A bench light for gels has a tilting amber screen, and this frame carries it; gloved fingers lift it at the sides. Measured from the centre of its underside (y to the rear, z up), it holds a 175 x 171 x 3 mm acrylic pane, pressed up through 1 mm of squeezed foam by a 2 mm retaining ring with M3 screws at (±63, 89) and (±91, -66). It turns through 95° about an axis at y = -93, z = 2, on two shafts with 7 mm collars from x = ±65.6 and flat tongues that end at ±82.1, screwed at ±70.6 and ±79.1, and it must clear a fixed bar on that axis, 131 mm long, 9 mm wide, 4.5 mm high above the axis, with top edges rounded to 4 mm. Shut, it lands on two round rests, centred under (±61, 94.5). When it is forced open, each shaft pulls with 470 N. 2,000 a year.

The frame needs thin lips and strong threads, so it is milled from 6061-T6 plate in two set-ups, then anodised. It measures 200 x 196 x 9 mm with an opening of 170 x 166 mm.

The pane lies in a 176 x 172 mm rebate, with 0.5 mm all round to expand. The rebate is 6.3 mm deep: 3 for the pane, 1 for the foam, 2 for the ring, and 0.3 that keeps the ring from standing out of the underside.

A notch 135.2 mm wide clears the fixed bar. Its back wall is 5 mm from the axis, while the bar's rounded edges reach 4.7 mm, so the frame turns freely; 1.8 mm of metal remains over the bar. The tongues lie in seats 7.1 mm wide, level with the axis. All M3 threads are 4.8 mm deep and blind, so the top stays whole. A scoop in each side, 30 mm long and 5.5 mm high, takes the fingertips.

CAD program (CadQuery, mm):

```python
"""Lid frame."""

import math

import cadquery as cq

BASE_H = 30
REST_H = 4
LID_W, LID_L, LID_T, LID_R, BORDER = 200, 196, 9, 20, 15
PANE_R, LID_BEVEL_W, LID_BEVEL_H, LID_ROUND, LID_BREAK = 5, 3.5, 2, 1, 0.4
FILTER_T, FILTER_LAP, FILTER_GAP = 3, 2.5, 0.5
CUSHION_ROOM = 1
RETAINER_T, RETAINER_W, RETAINER_FRONT, RETAINER_R, RETAINER_GAP = 2, 6.5, 3.8, 1.8, 0.25
RETAINER_SUNK = 0.3  # the frame lands on the rests, the screw heads stay clear
EAR, REAR_EAR_L, REAR_EAR_X, SIDE_EAR_L, SIDE_EAR_Y, SCREW_IN = 4, 40, 63, 28, -66, 6
SCOOP_L, SCOOP_IN, SCOOP_H, SCOOP_Y, SCOOP_R = 30, 5, 5.5, 65, 4.5
LID_THREAD = 4.8
AXIS_Z = 36
NOSE = 5
NOTCH_W, NOTCH_BACK, NOTCH_TOP = 135.2, 5, 5.2  # back and top: from the axis
SHAFT_X = 65.6
COLLAR_D = 7
COLLAR_L = 1.5
TONGUE_L = 15
TONGUE_HOLES = (5, 13.5)
SCREW_D = 3
PITCH = 0.5
SIDES = (-1, 1)
PANE_W, PANE_L = LID_W - 2 * BORDER, LID_L - 2 * BORDER
LID_AXIS_Y, LID_AXIS_Z = NOSE - LID_L / 2, AXIS_Z - BASE_H - REST_H
RETAINER_SEAT = RETAINER_SUNK + RETAINER_T
REBATE = RETAINER_SEAT + CUSHION_ROOM + FILTER_T
HINGE_SCREWS = [(i * (SHAFT_X + x), LID_AXIS_Y) for i in SIDES for x in TONGUE_HOLES]
RETAINER_SCREWS = [(i * x, y) for i in SIDES for x, y in ((REAR_EAR_X, PANE_L / 2 + SCREW_IN), (PANE_W / 2 + SCREW_IN, SIDE_EAR_Y))]


def drill_depth(thread):
    return round(thread + 1.5 * PITCH + 0.05, 1)


def tapped_holes(spots, z, thread):
    """Blind threads, cut upwards from z, with the tap drill's run-out beyond them."""
    return (
        cq.Workplane("XY", origin=(0, 0, z))
        .pushPoints(spots)
        .circle(SCREW_D / 2)
        .extrude(thread)
        .pushPoints(spots)
        .circle((SCREW_D - PITCH) / 2)
        .extrude(drill_depth(thread))
    )


def rounded_rects(spots, width, length, radius):
    return cq.Sketch().push(spots).rect(width, length).reset().vertices().fillet(radius).reset()


def pane_outline(grow=0):
    return rounded_rects([(0, 0)], PANE_W + 2 * grow, PANE_L + 2 * grow, PANE_R + grow)


def retainer_outline(grow=0):
    x, y = PANE_W / 2 + RETAINER_W, PANE_L / 2 + RETAINER_W
    length = PANE_L + RETAINER_W + RETAINER_FRONT
    outline = (
        cq.Sketch()
        .push([(0, y - length / 2)])
        .rect(2 * x, length)
        .reset()
        .push([(-REAR_EAR_X, y), (REAR_EAR_X, y)])
        .rect(REAR_EAR_L, 2 * EAR)
        .reset()
        .push([(-x, SIDE_EAR_Y), (x, SIDE_EAR_Y)])
        .rect(2 * EAR, SIDE_EAR_L)
        .reset()
        .clean()
        .vertices()
        .fillet(RETAINER_R)
        .reset()
    )
    if grow:
        outline = outline.wires().offset(grow).reset().clean()
    return outline


def lid_reliefs():
    """Cuts in the frame's underside, each with its depth: the hinge bar's notch, the tongues' seats and the finger scoops."""
    notch = rounded_rects([(0, LID_AXIS_Y + NOTCH_BACK - BORDER / 2)], NOTCH_W, BORDER, 1.6)
    seats = rounded_rects([(0, LID_AXIS_Y)], 2 * (SHAFT_X + COLLAR_L + TONGUE_L + 1.5), COLLAR_D + 0.1, 1.6)
    scoops = rounded_rects([(-LID_W / 2, SCOOP_Y), (LID_W / 2, SCOOP_Y)], 2 * SCOOP_IN, SCOOP_L, SCOOP_R)
    return [(notch, LID_AXIS_Z + NOTCH_TOP), (seats, LID_AXIS_Z), (scoops, SCOOP_H)]


frame = (
    cq.Workplane("XY")
    .box(LID_W, LID_L, LID_T, centered=(True, True, False))
    .edges("|Z")
    .fillet(LID_R)
    .faces(">Z")
    .edges()
    .chamfer(LID_BREAK)
    .faces("<Z")
    .edges()
    .fillet(LID_ROUND)
)

# the pane's opening, with its bevel widening to the top
bevel = (
    cq.Workplane("XY", origin=(0, 0, LID_T - LID_BEVEL_H))
    .placeSketch(pane_outline())
    .extrude(LID_BEVEL_H, taper=-math.degrees(math.atan2(LID_BEVEL_W, LID_BEVEL_H)))
)
frame = frame.cut(cq.Workplane("XY").placeSketch(pane_outline()).extrude(LID_T)).cut(bevel)

for outline, depth in [
    (pane_outline(FILTER_LAP + FILTER_GAP), REBATE),
    (retainer_outline(RETAINER_GAP), RETAINER_SEAT),
    *lid_reliefs(),
]:
    frame = frame.cut(cq.Workplane("XY").placeSketch(outline).extrude(depth))

frame = frame.cut(tapped_holes(RETAINER_SCREWS, RETAINER_SEAT, LID_THREAD))
frame = frame.cut(tapped_holes(HINGE_SCREWS, LID_AXIS_Z, LID_THREAD))

result = frame
```
